Coffee spilt on a delivery robot's deck can run through the opening round its arm, at x = 112 to 226 and y below -80. Catch it and lead it to the sides, clear of electrics that stand below, within y = ±170. Datum: x toward the nose, y left, z above the floor.

Overhead is a plate with its underside at z = 539; M4 standoffs 30 mm long hang from it at (215, ±135) and (80, ±60). The plate is 10 mm thick and reaches from x = 62 to 296 and to y = ±202, with a 110 mm hole at (177, 40). Coffee from the opening lands on it first, then runs over its edges or through the hole. At the rear is a cross bar with its back face at x = -116, from z = 525 to 545, with M4 threads at z = 535 and y = 0 and ±105. Side frames stand at y = ±194. Hexagonal posts, 17 mm across flats, pass at (98, ±118) and (256, ±118), and cables at (175, -136) and (36, -108). Those at (36, -108), two of 4 mm, come down from the opening and slide as the arm moves. Openings take rubber grommets for 30 mm holes, with a 24 mm bore and a 2.5 mm lip. We build 30 a year.

The job is a shallow channel, open at both sides and closed at front and rear. One sheet with two bends makes it, laser cut, with no corners to seal. It carries only a cupful, so 1 mm aluminium is enough, and the tray weighs about 0.47 kg.

The standoffs put its upper face at z = 509. At the rear the sheet turns up behind the cross bar and is screwed to it. At the front a 15 mm lip stands at x = 306, 10 mm past the plate overhead, so all four posts need holes. A lip at 236 would clear the opening, which ends at 226, and spare the two front holes, but coffee that runs off the plate's front edge would fall 60 mm ahead of it. Two blocks that hang from the plate at x = 252, outside y = ±154, end at z = 509 and just touch the tray's floor.

It is 380 mm wide. Liquid leaves at y = ±190, outside the electrics and 4 mm from the side frames. The six 30 mm holes take grommets, whose lips keep the film on the floor from running down posts and cables. The lips alone would not stop coffee that comes down the two cables from the opening: it would run on through the 24 mm bore toward the electrics. So the grommet at (36, -108) is plugged with closed-cell foam rubber 10 mm thick, since felt would soak and drip. The plug is cut 26 mm across, with a 4 mm hole and a slit for each cable so that both still slide, and glued in with its top above the lip, so that the coffee runs off to the tray. A wet cable that slides can still draw a film through, so plug and cables must be wiped after a spill. The floor is level, so some liquid will stay and must be wiped out.

The part in FreeCAD (millimetres):

```python
"""Drip tray. Hangs under the deck's openings, and sheds what is spilt there to both sides, clear of the electrics."""

import math

import FreeCAD as App
import Part
from FreeCAD import Vector

DECK_Z = 581
LID_FOOT = (-356, 492)
DECK_T = 2
TRAY_Z = 547
TRAY_SCREWS = [(-106, -65), (-106, 65)]
CLEAR = {2: 2.4, 2.5: 2.9, 3: 3.4, 4: 4.5, 5: 5.5, 6: 6.6, 8: 9}
ARM_PLATE_Z = 539
ARM_PLATE_T = 10
ARM_PLATE_TOP = ARM_PLATE_Z + ARM_PLATE_T
UPPER_POSTS = [(x, y) for x in (98, 256) for y in (118, -118)]
BAR, BARS = 20, [(TRAY_SCREWS[0][0], TRAY_Z - DECK_T - 10), (LID_FOOT[0], 460), (LID_FOOT[0], 300)]
BULKHEAD_SCREWS = (-105, 0, 105)
GROMMET_D = 30
DECK_STANDOFF = DECK_Z - DECK_T - ARM_PLATE_TOP
DRIP_Z, DRIP_T, DRIP_R, DRIP_HALF, DRIP_FRONT = ARM_PLATE_Z - DECK_STANDOFF, 1, 2, 190, 306  # the front lip stands 10 mm past the plate overhead
DRIP_LINE = [(BARS[0][0] - BAR / 2, BARS[0][1] + 8), (BARS[0][0] - BAR / 2, DRIP_Z), (DRIP_FRONT, DRIP_Z), (DRIP_FRONT, DRIP_Z + 15)]
DRIP_SCREWS, DRIP_CABLES = [(x, side * y) for x, y in ((215, 135), (80, 60)) for side in (1, -1)], (36, -108)
ARM_AT = (175, -136)


def outline(points, radii):
    """A polygon with a radius at each corner, as a face."""
    corners = []
    for i, (p, r) in enumerate(zip(points, radii)):
        if not r:
            corners.append((p,))
            continue
        a = (points[i - 1] - p).normalize()
        b = (points[(i + 1) % len(points)] - p).normalize()
        half = a.getAngle(b) / 2
        reach = r / math.tan(half)
        middle = p + (a + b).normalize() * (r / math.sin(half) - r)
        corners.append((p + a * reach, middle, p + b * reach))
    edges = []
    for corner, following in zip(corners, corners[1:] + corners[:1]):
        if len(corner) == 3:
            edges.append(Part.Arc(*corner).toShape())
        edges.append(Part.LineSegment(corner[-1], following[0]).toShape())
    return Part.Face(Part.Wire(edges))


def strip(line, t, r, y):
    """Section of a tray bent up square at both ends, at y: line is its inner face; r is the inner radius."""
    (x0, z0), (_, z), (x1, _), (_, z1) = line
    near = [Vector(px, y, pz) for px, pz in line]
    back = [Vector(x1 + t, y, z1), Vector(x1 + t, y, z - t), Vector(x0 - t, y, z - t), Vector(x0 - t, y, z0)]
    return outline(near + back, [0, r, r, 0, 0, r + t, r + t, 0])


def holes(places, d, depth, direction=Vector(0, 0, -1)):
    """Holes that run along direction from each place."""
    return [Part.makeCylinder(d / 2, depth, Vector(*place), direction) for place in places]


def drip_holes():
    return [ARM_AT, DRIP_CABLES, *UPPER_POSTS]  # the grommet at DRIP_CABLES is plugged with foam rubber round its cables


tray = strip(DRIP_LINE, DRIP_T, DRIP_R, -DRIP_HALF).extrude(Vector(0, 2 * DRIP_HALF, 0))
tray = tray.cut(
    holes([(x, y, DRIP_Z) for x, y in drip_holes()], GROMMET_D, DRIP_T)
    + holes([(x, y, DRIP_Z) for x, y in DRIP_SCREWS], CLEAR[4], DRIP_T)
    + holes([(DRIP_LINE[0][0], y, BARS[0][1]) for y in BULKHEAD_SCREWS], CLEAR[4], DRIP_T, Vector(-1, 0, 0))
)

result = tray
Part.show(result)
```
